A cryopump's coldest panels must not see its room-temperature can. This part surrounds them at 65 to 80 K, open towards the inlet below. Depths are from the cold station's face that carries it.

- Station: 84 mm across, 65 K; six M4 threads on a 74 mm circle, first at 30 degrees; 0.13 mm indium foil between.
- A 50 mm cold stage hangs below the station when this part is fitted from the inlet. Two sensor leads, already taped in place, run 36 mm from the axis at 180 degrees.
- Purge tube: 6.35 mm, warm, 78 mm from the axis at 90 degrees. No contact.
- Four lugs for the inlet louvres: backs curved to 93.95 mm radius, every 90 degrees, 136 to 144 mm deep. Up to 14 W enters there.
- Room: can bore 200.16 mm, at least 3 mm clear; gate valve face 185.6 mm deep.
- High vacuum, 70 °C at regeneration. 600 a year.

The louvres' heat enters near the mouth and must reach the station with a small rise, so the shield is a copper cup. It is spun in OFHC sheet, with an anneal between stages and a 6 mm inside corner.

At 1.21 mm thick, the wall costs 14 W x 140 mm / (400 W/m K x 719 mm²) = 7 K and the closed end about 4 K more. From 65 K that gives 76 K. Half the thickness would pass 80 K.

Inside, the radius is 94 mm, to fit the lugs. Outside, 4.9 mm is left to the can. The mouth ends 2.3 mm short of the gate valve's face.

A 56 mm centre hole passes the cold stage with 3 mm all round. A 12 mm notch opens into it, so the shield slides over leads that are already fixed. The purge tube has a 10 mm hole, 1.8 mm clear.

Nickel plating outside reflects the can's radiation. The inside is blackened, to absorb room radiation from the inlet before it bounces on to the panels.

The model, in build123d:

```python
"""Radiation shield. Drawn mouth up, as it is spun; it hangs mouth down.

z = 0 is the inside of the closed end, 1.34 mm deep from the station's face. The brief's 90 degrees lies at -y here."""

from math import cos, radians, sin
from build123d import *

M3, M4, M5, M6 = (3, 0.5), (4, 0.7), (5, 0.8), (6, 1)
CLEAR = {M3: 3.4, M4: 4.5, M5: 5.5, M6: 6.6}
ROUGH_AT = (0, 78)
STATION_1_PCD = 74
SHIELD_R, SHIELD_T, SHIELD_H, SHIELD_CORNER, SHIELD_HOLE = 94, 1.21, 182, 6, 56
PURGE_HOLE = 10
WIRE_NOTCH = 12
WIRE_NOTCH_AT = (-32.5, 0)


def polar(radius, angle):
    return radius * cos(radians(angle)), radius * sin(radians(angle))


def circle(pcd, count, start=0, at=(0, 0)):
    """Places on a bolt circle."""
    return [(at[0] + x, at[1] + y) for x, y in (polar(pcd / 2, start + 360 * k / count) for k in range(count))]


SHIELD_SCREWS = circle(STATION_1_PCD, 6, 30)


def holes(face, places, *steps):
    """Stepped holes into a face, each step (diameter, depth from the face)."""
    with Locations(*[face.location * Pos(*place) for place in places]):
        for d, depth in steps:
            Cylinder(d / 2, depth, align=(Align.CENTER, Align.CENTER, Align.MAX), mode=Mode.SUBTRACT)


def under(z):
    """A face that looks down: its y runs against the piece's."""
    return Plane((0, 0, z), (1, 0, 0), (0, 0, -1))


def mandrel(points, corner):
    """The inside line of a spinning, in (r, z)."""
    with BuildLine() as line:
        FilletPolyline(*points, radius=corner) if len(points) > 2 else Line(*points)
    return line.wire()


def spun(line, thickness):
    with BuildSketch(Plane.XZ) as wall:
        make_face(line.offset_2d(thickness, side=Side.RIGHT).edges())
    revolve(wall.sketch, Axis.Z)


def shield_line():
    return mandrel([(SHIELD_HOLE / 2, 0), (SHIELD_R, 0), (SHIELD_R, SHIELD_H)], SHIELD_CORNER)


def shield_holes(face, thickness):
    """The screw holes, and a notch that slides over the sensor leads."""
    holes(face, SHIELD_SCREWS, (CLEAR[M4], thickness))
    holes(face, [WIRE_NOTCH_AT], (WIRE_NOTCH, thickness))


with BuildPart() as p:
    spun(shield_line(), SHIELD_T)
    shield_holes(under(-SHIELD_T), SHIELD_T)
    holes(under(-SHIELD_T), [ROUGH_AT], (PURGE_HOLE, SHIELD_T))

result = p.part
```
